This piece guides the sliding end stop of a robot's turning axis and lies on a flat machined pad of the iron base. From that axis, a stop pin runs at 278 mm radius on a shoe whose foot is 55 mm wide and 12 mm high and whose neck is 43.8 mm wide; it must swing 14° either way without lifting out, then meet a steel tube, 30 mm across and 105 long, which lies square to the radius with its middle at 275 mm and 33° from centre. In a crash the tube folds 65 mm, pushing on its far end with 160 kN at first, while a 54 mm dog sweeps over the same radius 35 mm above the pad; 200 are made a year.

The dog leaves 35 mm, so I use 30 mm plate in S355. The outline is a curved bar 108 mm wide, flame-cut with a rough slot; both finished slots are then milled from below in one setting.

A 44 mm slot goes right through for the neck. A 56 mm channel, 12.1 mm deep, takes the foot, and the 6 mm lips above it keep the shoe down. The channel runs 80 mm past the tube's near end, so the shoe can follow the full 65 mm of folding. The through slot ends where the tube ends, and so backs it.

Ten M12 screws grip with about 10 × 65 × 0.15 = 97 kN, less than the blow. A 20 mm dowel therefore stands just behind each slot end. One alone bears 160,000 / (20 × 30) = 267 MPa, below yield. Its hole is 20.2 mm, to allow for scatter between the pair.

CAD program (FreeCAD, mm):

```python
"""Stop track."""

import math
import FreeCAD as App
import Part
from FreeCAD import Vector


def polar(r, angle):
    return Vector(r * math.cos(math.radians(angle)), r * math.sin(math.radians(angle)), 0)


STOP_R = 278
CRUSH_L = 105
CRUSH_ANGLE = 33
TRACK_W = 108
TRACK_T = 30
TRACK_END = 42
TRACK_FLATS = 620


def beside_ray(x, side):
    """A point in the frame that is turned to the ray at the crush angle, on that side."""
    return App.Rotation(Vector(0, 0, 1), side * CRUSH_ANGLE).multVec(Vector(x, side * 74, 0))


TRACK_DOWELS = [beside_ray(270, side) for side in (1, -1)]
TRACK_SCREWS = [*[polar(STOP_R + rail, angle) for rail in (-41, 41) for angle in (-20, -7, 7, 20)], *[beside_ray(270 - 45, side) for side in (1, -1)]]  # the dog passes between their heads
NECK_SLOT, FOOT_SLOT = (44, TRACK_T, CRUSH_L / 2, 6.5), (56, 12.1, 28, 6.5)


def round_corners(solid, height, radius):
    """Fillets the upright edges of a plate."""
    edges = [e for e in solid.Edges if abs(e.BoundBox.ZLength - height) < 1e-3]
    return solid.makeFillet(radius, edges)


def curved_bar(width, height, angle, beyond, corner=0.0):
    """A bar that curves about axis 1, evenly to both sides of x; its ends lie that far beyond the rays at the angle."""
    outer, inner = STOP_R + width / 2, STOP_R - width / 2
    outer_end = angle + math.degrees(math.asin(beyond / outer))
    inner_end = angle + math.degrees(math.asin(beyond / inner))
    a, b = polar(outer, -outer_end), polar(outer, outer_end)
    c, d = polar(inner, inner_end), polar(inner, -inner_end)
    wire = Part.Wire([
        Part.Arc(a, polar(outer, 0), b).toShape(),
        Part.LineSegment(b, c).toShape(),
        Part.Arc(c, polar(inner, 0), d).toShape(),
        Part.LineSegment(d, a).toShape(),
    ])
    bar = Part.Face(wire).extrude(Vector(0, 0, height))
    return round_corners(bar, height, corner) if corner else bar


def track_plate():
    """Its corners follow the base's deck."""
    plate = curved_bar(TRACK_W, TRACK_T, CRUSH_ANGLE, CRUSH_L / 2 + TRACK_END)
    flats = Part.makeBox(TRACK_FLATS, TRACK_FLATS, TRACK_T + 2, Vector(-TRACK_FLATS / 2, -TRACK_FLATS / 2, -1))
    flats.rotate(Vector(0, 0, 0), Vector(0, 0, 1), 45)
    return round_corners(plate.common(flats), TRACK_T, 10)


def drill(part, places, d):
    """Cuts through holes into the part."""
    return part.cut([Part.makeCylinder(d / 2, TRACK_T + 2, at + Vector(0, 0, -1)) for at in places])


track = track_plate()
for width, depth, beyond, corner in (NECK_SLOT, FOOT_SLOT):
    track = track.cut(curved_bar(width, depth, CRUSH_ANGLE, beyond, corner))
track = drill(track, TRACK_SCREWS, 13)
track = drill(track, TRACK_DOWELS, 20.2)

result = track
Part.show(result)
```
